Two turret walls of a desk robot arm stand 56.35 mm apart, and this piece joins them at the rear. It keeps them square against a servo's 0.18 N m. Measure y from the left wall's inner face and z from the walls' lower edge, in mm.

- Both walls, 3 thick, have slots at z 2 to 7 and 14.5 to 19.5, and an M3 screw coming through at z = 11: 10 long on the left, 12 on the right.
- A 3 thick upright plate enters from the front at y 20.75 to 23.75, z 8 to 19.5, and is slid in from there.
- At the bottom of its swing, a crank with its rod dips into this piece's plane at y 11.65 to 17.7, down to z = 14. Their pivot screw's tip reaches out to y = 9.75 at z = 16.4, and its head to y = 19.75.

The kit is built by hand with a screwdriver. Yearly need: 3,000.

The walls need a spacer that also pulls them in, and a screwdriver has to be enough. So the plate has two tabs at each end for position, and between them a T-shaped slot that traps an M3 nut for the wall's screw. The nut sits 3 mm in from the end and can't turn. The screw channels are 7.5 mm deep on the left and 9.5 mm on the right, 0.5 mm more than the screws reach.

It is laser-cut from 3 mm acrylic, which makes slots, tabs and outline in one operation.

The crank needs a gap in the top edge. Its floor is at z = 11.5, 2.5 mm below the crank's lowest point, and 10.5 mm of plate remains underneath. The left side of the gap slopes outward by 3 mm toward the top, because the screw's tip stands out further than the crank but stays higher. The lower corner there is rounded by 1.5 mm. On its right, the gap runs straight into the slot for the upright plate.

The model, in CadQuery:

```python
"""Rear cross member, drawn flat: x is the brief's y less 26, y is the brief's z, and the thickness runs rearward from z = 0."""

import cadquery as cq

T = 3
PLAY = 0.05  # on each face of a link that turns: its screw is run in until it nips, and backed off a fifth of a turn
FIT = 0.25  # of a tab or nut in its slot; it takes the thickest sheet
CLEAR = 3.3
NUT_FLATS, NUT_H = 5.5, 2.4  # ISO 4032 M3
NUT_DEPTH = 3  # from a plate's end to its trapped nut
EAR_T = 2.5
HORN_SEAT = 9.15
REAR_SCREW_Z, REAR_TABS, REAR_H = 11, [(2, 7), (14.5, 19.5)], 19.5
CRANK_NOTCH = (1, 4, 11.5)  # side room below and above, and floor, of the gap that the elbow crank and its screw dip into
CROSS_FOOT = 1
SUPPORT_TABS = {-1: (7, 11.5), 1: (8, REAR_H)}  # in the front and the rear cross member
GRIP_W = 26.5
Y_LEFT = -26  # inner face of the left wall
Y_CRANK = Y_LEFT + EAR_T + HORN_SEAT  # and the left forearm
Y_PUSH_ROD = Y_CRANK + T + PLAY
Y_LEFT_BAR = Y_PUSH_ROD + T
Y_SUPPORT = Y_LEFT_BAR + T + PLAY
Y_GRIPPER = Y_PUSH_ROD + GRIP_W / 2  # its middle
Y_WRIST_WASHERS = Y_GRIPPER + GRIP_W / 2
Y_RIGHT_FOREARM = Y_WRIST_WASHERS + 3 * T + PLAY
Y_RIGHT_BAR = Y_RIGHT_FOREARM - T - PLAY
Y_RIGHT = Y_RIGHT_BAR + HORN_SEAT  # inner face of the right wall


def patch(x0, x1, y0, y1, fit=0):
    return (
        cq.Workplane("XY")
        .center((x0 + x1) / 2, (y0 + y1) / 2)
        .rect(abs(x1 - x0) + fit, abs(y1 - y0) + fit)
        .extrude(T)
    )


def mortise(x0, x1, y0, y1):
    """The slot for a tab of these sizes."""
    return patch(x0, x1, y0, y1, FIT)


def t_slot(x, y, inward, screw_length, nut_depth=NUT_DEPTH):
    """Room for an M3 screw that comes through the next plate, and for its nut."""
    screw = cq.Workplane("XY").center(x, y).rect(2 * (screw_length - T + 0.5), CLEAR).extrude(T)
    nut = (
        cq.Workplane("XY")
        .center(x + inward * (nut_depth + (NUT_H + FIT) / 2), y)
        .rect(NUT_H + FIT, NUT_FLATS + FIT)
        .extrude(T)
    )
    return screw.union(nut)


low, high, floor = CRANK_NOTCH
notch = (
    cq.Workplane("XY")
    .polyline([(Y_CRANK - low, floor), (Y_SUPPORT, floor), (Y_SUPPORT, REAR_H), (Y_CRANK - high, REAR_H)])
    .close()
    .extrude(T)
    .edges(cq.selectors.NearestToPointSelector((Y_CRANK - low, floor, T / 2)))
    .fillet(1.5)
)

part = patch(Y_LEFT, Y_RIGHT, CROSS_FOOT, REAR_H)
for tab in REAR_TABS:
    part = part.union(patch(Y_LEFT - T, Y_RIGHT + T, *tab))

result = (
    part.cut(t_slot(Y_LEFT, REAR_SCREW_Z, 1, 10))
    .cut(t_slot(Y_RIGHT, REAR_SCREW_Z, -1, 12))
    .cut(notch)
    .cut(mortise(Y_SUPPORT, Y_SUPPORT + T, *SUPPORT_TABS[1]))
)
```
